A reducer's wave generator must sit at an exact depth on its drive shaft in a robot wrist. This part fills the space between it and the shaft's outer bearing. From the wrist centre, the bearing's face is at 72 mm and the wave generator's hub begins at 77. The shaft is 15.01 mm in diameter up to 73 mm and 14 mm beyond. The bearing's inner ring is 19.16 mm across, and a circlip beside it reaches in to 20.6 mm. An end screw clamps the stack with about 2 kN, and the whole turns at up to 4,200 rpm in grease. Required: 300 a year.

Length is what matters: 5 mm, faced true, because any error moves the wave generator inside its reducer. A turned C45 ring does this simply.

The outside is 19 mm. It presses only on the bearing's inner ring, so it cannot rub the seal or the standing outer ring, and it clears the circlip by 0.8 mm. The bore is 15.1 mm, which slides over the end of the 15.01 mm journal.

With 0.2 mm chamfers, the end faces keep 83 mm², so 2 kN gives 24 MPa and the ring does not creep shorter. It is tumbled to remove burrs, which would tilt it or shed into the grease, and gets no coating that would alter its length.

CAD program (build123d, mm):

```python
"""J6 spacer."""

from typing import NamedTuple
from build123d import *

class Round(NamedTuple):
    """A turned piece along z: (diameter, from, to) outside and inside, with chamfered edges and blended shoulders."""
    outside: list
    inside: list = []
    edge: float = 0.5
    blend: float = 0


class Reducer(NamedTuple):
    """z = 0 is the flange's face on the input side; the output looks along +z."""
    flange: tuple  # diameter, thickness
    bolts: tuple  # circle, count, thread
    rear: tuple  # diameter, length
    front: tuple  # diameter, top
    output: tuple  # diameter, top
    taps: tuple  # circle, count, thread
    bore: float


J6_UNIT = Reducer((90, 8), (80, 12, 3), (70, 13), (70, 16), (60, 19), (46, 8, 4), 27)  # short strain wave 20
WRIST_NOSE = 90
SHAFT_BEARING = (15, 28, 7)
BEARING_AT = (37, 65)
CLIP_AT, SHAFT_END = BEARING_AT[1] + SHAFT_BEARING[2], 105.5
J6_INPUT_AT = (WRIST_NOSE - J6_UNIT.rear[1], SHAFT_END + 0.5)
J6_SPACER = Round([(19, CLIP_AT, J6_INPUT_AT[0])], [(SHAFT_BEARING[0] + 0.1, CLIP_AT, J6_INPUT_AT[0])], 0.2)


def outline(points):
    """A sketch through (x, y) or (x, y, corner radius)."""
    clockwise = sum((b[0] - a[0]) * (b[1] + a[1]) for a, b in zip(points, [*points[1:], points[0]])) > 0
    with BuildSketch() as sketch:
        Polygon(*[p[:2] for p in (points[::-1] if clockwise else points)], align=None)
        for x, y, radius in [p for p in points if len(p) > 2]:
            fillet(sketch.vertices().sort_by_distance((x, y, 0))[0], radius)
    return sketch.sketch


def revolved(points, plane=Plane.XY):
    """The (radius, height) outline turned about the plane's normal."""
    with BuildPart() as body:
        revolve(Plane.XZ * outline(points), Axis.Z)
    return plane * body.part


def contour(steps, edge, blend=0, inside=False):
    """(radius, z) or (radius, z, blend) along one side of a turned piece, rising in z, with its chamfers."""
    out, way = [], -1 if inside else 1
    for k, (d, low, high) in enumerate(steps):
        ends = []
        for z, inward, other in ((low, 1, k - 1), (high, -1, k + 1)):
            drop = way * (d - steps[other][0]) / 2 if 0 <= other < len(steps) else 3 * edge
            size = min(edge, drop / 2)
            if drop > 0:
                ends.append([(d / 2 - way * size, z), (d / 2, z + inward * size)][::inward])
            else:
                ends.append([(d / 2, z, blend) if blend and -drop > 3 * blend and high - low > 3 * blend else (d / 2, z)])
        out += ends[0] + ends[1]
    return out


def turned(piece, plane=Plane.XY):
    outside = contour(piece.outside, piece.edge, piece.blend)
    inside = contour(piece.inside, piece.edge, inside=True)
    low, high = outside[0][1], outside[-1][1]
    if not inside:
        inside = [(0, low), (0, high)]
    elif inside[0][1] > low:
        inside = [(0, low), (0, inside[0][1]), (inside[1][0], inside[0][1]), *inside[2:]]
    return revolved(outside + inside[::-1], plane)


with BuildPart() as spacer:
    add(turned(J6_SPACER))

result = spacer.part
```
